A glasses bin in a car's roof opens when its door is pushed. A bright trim strip shows the finger where to push, and can be felt in the dark.

Datum: middle of the recess in the door, on its floor; x across the car.

- Recess: 56.0 x 4.1 mm with round ends, 0.75 mm deep.
- Behind its floor are a round hole of 2.1 mm at x −20 and a slot 2.1 mm wide at x 20, with 0.6 mm of float each way along x. Both are about 1.4 mm deep and open at the back, where nothing may stick out into the glasses' room.
- The strip should stand 1 to 2 mm proud of the door, with no sharp edge.
- Bright metal look, without visible fixings or mould marks.
- Pushed with up to 10 N, in a cabin roof that reaches 85 °C.
- 150,000 a year.

Moulded ABS with a bright plating gives the metal look at little weight, and ABS takes plating well.

The strip is 55.4 x 4 mm, so it has 0.3 mm at each end for shrinkage and 0.05 mm along each side, where a gap would show. It is 2.4 mm thick and stands about 1.65 mm proud. A 1.4 mm radius round the front makes it pleasant to push, and helps the plating to build evenly, since it thickens on sharp edges.

Two 2 mm pegs sit at x ±20. The left one locates in the round hole; the right one floats in the slot, so strip and door can shrink differently. The strip is glued in, and its back takes the push directly on the recess floor.

The pegs are 1 mm long and end about 0.4 mm inside the door. Plastic enters through the end of the right peg, so the gate's mark is hidden and does not reach the glasses.

The model, in OpenSCAD:

```openscad
/*
Bright strip. The middle of the recess floor, the brief's datum, is at (0, 81, 12.35) here, 0.05 above the strip's back as drawn.
z points up into the roof, so the strip's front faces down.
*/

$fn = 96;

PEG = 2;

STRIP_HALF = 27.7;
STRIP_Y = 81;
STRIP_W = 4;
STRIP_Z = 9.9;
STRIP_BACK = 12.3;
STRIP_PEGS = [[-20, 81], [20, 81]];
STRIP_PEG_Z = STRIP_BACK + 1;  // the pegs end short of the door's back, which leaves room for the gate's vestige

STRIP_CORNER = STRIP_W / 2 - 0.1;
STRIP_DRAFT = 2;
STRIP_FILLET = 1.4;

eps = 0.01;

// One corner of the strip: a drafted wall that runs into the front's fillet
module strip_corner() {
    steps = 24;
    fillet_z = STRIP_Z + STRIP_FILLET;
    fillet_x = STRIP_CORNER
        - (STRIP_BACK - fillet_z) * tan(STRIP_DRAFT)
        - STRIP_FILLET / cos(STRIP_DRAFT);

    rotate_extrude()
        polygon(concat(
            [[0, STRIP_BACK], [0, STRIP_Z]],
            [for (i = [0 : steps])
                let (a = -90 + (90 - STRIP_DRAFT) * i / steps)
                [fillet_x + STRIP_FILLET * cos(a), fillet_z + STRIP_FILLET * sin(a)]],
            [[STRIP_CORNER, STRIP_BACK]]
        ));
}

module strip() {
    translate([0, STRIP_Y, 0])
        hull()
            for (x = [-1, 1], y = [-1, 1])
                translate([x * (STRIP_HALF - STRIP_CORNER), y * (STRIP_W / 2 - STRIP_CORNER), 0])
                    strip_corner();
}

module pegs() {
    for (p = STRIP_PEGS)
        translate([p[0], p[1], STRIP_BACK - eps])
            cylinder(d = PEG, h = STRIP_PEG_Z - STRIP_BACK + eps);
}

union() {
    strip();
    pegs();
}
```
